- Upper, ring-shaped piston of an air gripper. Air below it pushes it up with 34 N at 0.6 MPa, over 1.3 mm.
- Datum: lower face, z up.
- Outside: honed bore, 10 mm. Inside: ground rod, 5.22 mm, which slides the other way. Both gaps must be airtight with stock O-rings, 7.1 x 1.6 outside and 5 x 1.5 inside.
- At z = 10.55 it carries a hardened steel crossbar, 1.3 mm thick. The bar's hole is 6.8 mm, opened at 90° to 7.2 mm at the top. The two must not come apart, and nothing may stand above the bar.
- A soft ring, 8 mm across, presses on the lower face with 29 N when the gripper opens.
- Greased; 20,000 a year.

Two sliding seals have to fit into one ring. The inner groove is 7.8 mm across at its bottom and the outer one 7.2, so at the same height they would break into each other. I stack them, the inner from z = 1.2 to 3.2 and the outer from 4.2 to 6.2.

They squeeze the rings 14% and 12.5%, enough to seal with little drag. Diameters of 9.94 and 5.25 mm leave 0.06 mm in the cylinder and 0.03 mm on the rod.

The loads are small, so 6061-T6 does, turned inside and outside in one chucking to keep the two round surfaces true. Hard anodising gives them a wearing skin, and the bore is then honed. The spigot is masked inside and out in the bath: a hard skin would crack when the rim is spread, and shed chips beside the rod.

On top a 6.7 mm spigot, with a wall of 0.72 mm, passes through the crossbar. A cone punch spreads its rim into the countersink, flush with the bar.

CAD program (build123d, mm):

```python
"""Piston B, the upper piston, drawn as staked: a cone punch, piloted in its bore, has spread its rim into the crossbar's countersink, flush. It is turned with a straight spigot, as staked = False draws it."""

from math import cos, radians, sin, tan
from build123d import *

OPEN = 15
SHUT = -5
PIVOT_X = 5.0
PIVOT_Z = 35.8
RECESS_USABLE = 1.5
CLIP_T = 1.0
ROLLER_X = 4.0
ROLLER_Z = -1.7
ROLLER_D = 4.0
ROD_D = 5.25
PISTON_GROOVE = (7.2, 2.0)
ROD_GROOVE = (7.8, 2.0)
EDGE = 0.3  # lead-in chamfer
BOSS_TOP = 6.7
PISTON_D = 9.94
HEAD_TOP = 7.3
BUMPER_T = 1.0
B_ROD_GROOVE_Z, B_GROOVE_Z = 1.2, 4.2
SPIGOT_D, SPIGOT_PLAY, STAKE_D = 6.8, 0.1, 7.2
WING_T = 1.3


def pin_z(angle):
    """Height of the centre pin at a finger angle."""
    return PIVOT_Z + PIVOT_X * tan(radians(angle))


def on_finger(x, z, angle):
    """Where a point of the right finger lies at a finger angle: x and z."""
    a = radians(angle)
    return PIVOT_X + x * cos(a) + z * sin(a), PIVOT_Z - x * sin(a) + z * cos(a)


def wing_z(angle):
    """Height of the crossbar's top, under the side rollers."""
    return on_finger(ROLLER_X, ROLLER_Z, angle)[1] - ROLLER_D / 2


CAP_Z = RECESS_USABLE + CLIP_T
ROD_PIN_Z = pin_z(SHUT) - CAP_Z - BOSS_TOP
B_SHOULDER = wing_z(OPEN) - WING_T - (pin_z(OPEN) - ROD_PIN_Z + HEAD_TOP + BUMPER_T)


def half_section(points):
    """The section of a round piece about z, from (diameter, z) corners."""
    with BuildSketch(Plane.XZ) as section:
        Polygon(*[(d / 2, z) for d, z in points], align=None)
    return section.sketch


def groove(d, size, z):
    """Corners of a groove that starts at z in a face of diameter d, upward."""
    return [(d, z), (size[0], z), (size[0], z + size[1]), (d, z + size[1])]


staked = True

spigot, top = SPIGOT_D - SPIGOT_PLAY, B_SHOULDER + WING_T
flared = [(spigot, top - (STAKE_D - spigot) / 2), (STAKE_D, top), (ROD_D + 2 * EDGE, top), (ROD_D, top - EDGE)]
rim = flared if staked else [(spigot, top), (ROD_D, top)]
with BuildPart() as piston:
    revolve(half_section([
        (ROD_D + 2 * EDGE, 0), (PISTON_D - 2 * EDGE, 0), (PISTON_D, EDGE), *groove(PISTON_D, PISTON_GROOVE, B_GROOVE_Z),
        (PISTON_D, B_SHOULDER - EDGE), (PISTON_D - 2 * EDGE, B_SHOULDER), (spigot, B_SHOULDER), *rim,
        *reversed(groove(ROD_D, ROD_GROOVE, B_ROD_GROOVE_Z)), (ROD_D, EDGE)]), Axis.Z)

result = piston.part
```
